A crystal carousel in a vacuum sensor head turns on one hardened 4 mm steel ball, and this seat carries the ball and clamps a cooling spring to the base. From the base's top face, the ball's centre must lie 2.15 mm up and the wheel's underside is at 1.5 mm; the base offers an M5 × 0.5 blind hole, threaded to 5.1 mm and drilled to 5.9 mm deep, in a dip 13 mm across and 0.5 mm deep, and the spring lies on the base as a 0.12 mm sheet with a 5.1 mm hole, flat out to 10.5 mm from the axis, where its fingers bend upward. The ball presses with up to 36 N, the carousel turns only clockwise seen from above, everything runs dry at 1e-7 mbar with bakeout at 130 °C, and 200 seats are made a year.

Bearing and clamp share one small turned piece in phosphor bronze, which runs dry against a hardened ball without galling as stainless would. A 90° cone, 3.6 mm across, centres the ball on a 2.83 mm circle and sets its height.

The disc is 1 mm thick, which leaves 0.38 mm under the wheel. That is no room for a hexagon, so two 2 mm holes take a pin spanner. At 19.5 mm across, the disc stops short of the fingers' bends. Over the dip its middle has nothing to press on, so the clamping force goes to the rim, where 166 mm² holds the sheet against the cooled base.

A plain neck under the disc, 5 mm across and 0.5 mm long, centres the spring. The right-hand M5 × 0.5 thread is tightened by the clockwise drag of the carousel. A 1.5 mm hole down the axis opens the blind hole toward the ball, so that gas need not leave by the fine thread alone. On an unbroken circle the ball would shut this hole, but for what seeps past the contact. One side of the cone therefore has a notch 0.5 mm wide and 0.8 mm deep from the disc's top, free of burrs, which lets the gas out past the ball. It begins 1 mm from the axis, where the ball stands 0.08 mm clear of the cone, passes 0.41 mm under the circle and ends 2 mm from the axis, beyond the cone's rim. It takes 0.5 mm of the circle's 8.9 mm, and the rest still centres the ball.

CAD program (build123d, mm):

```python
"""Ball seat. Z = 0 is the disc's underside, which lies on the spring, 0.12 mm above the base's top face."""

from build123d import *

RELIEF = 1.4  # of a thread's undercut, in pitches off the diameter
EDGE = 0.3
RELIEF_L = 1.1
CONE_D = 3.6
SEAT_D = 19.5
SEAT_T = 1
VENT_D = 1.5
NOTCH_W = 0.5
NOTCH_DEPTH = 0.8  # from the disc's top, to pass under the ball's contact circle
NOTCH_END = 2  # from the axis, beyond the cone's rim
SEAT_THREAD = 5
SEAT_PITCH = 0.5
SEAT_L = 4.4
SEAT_DIP = 0.5
KEY_D = 2
KEY_R = 5
KEY_PLACES = PolarLocations(KEY_R, 2, 90).locations


def rod(d, z0, z1, mode=Mode.ADD):
    with Locations((0, 0, (z0 + z1) / 2)):
        Cylinder(d / 2, z1 - z0, mode=mode)


def bore(d, z0, z1, places=((0, 0),)):
    with Locations(*places):
        rod(d, z0, z1, Mode.SUBTRACT)


def taper(d0, d1, z0, z1, mode=Mode.SUBTRACT):
    with Locations((0, 0, (z0 + z1) / 2)):
        Cone(d0 / 2, d1 / 2, z1 - z0, mode=mode)


def stud(d, pitch, shoulder, tip):
    """A male thread that points down, with its relief."""
    rod(d - RELIEF * pitch, shoulder - RELIEF_L, shoulder)
    rod(d, tip + EDGE, shoulder - RELIEF_L)
    taper(d - 2 * EDGE, d, tip, tip + EDGE, Mode.ADD)


with BuildPart() as seat:
    rod(SEAT_D, 0, SEAT_T)
    rod(SEAT_THREAD, -SEAT_DIP, 0)  # centres the cooling spring
    stud(SEAT_THREAD, SEAT_PITCH, -SEAT_DIP, -SEAT_L)
    taper(0, CONE_D, SEAT_T - CONE_D / 2, SEAT_T)
    Hole(VENT_D / 2)
    with BuildSketch(Plane.XY.offset(SEAT_T)), Locations((NOTCH_END / 2, 0)):  # lets gas out past the ball; free of burrs
        SlotOverall(NOTCH_END, NOTCH_W)
    extrude(amount=-NOTCH_DEPTH, mode=Mode.SUBTRACT)
    bore(KEY_D, 0, SEAT_T, KEY_PLACES)

result = seat.part
```
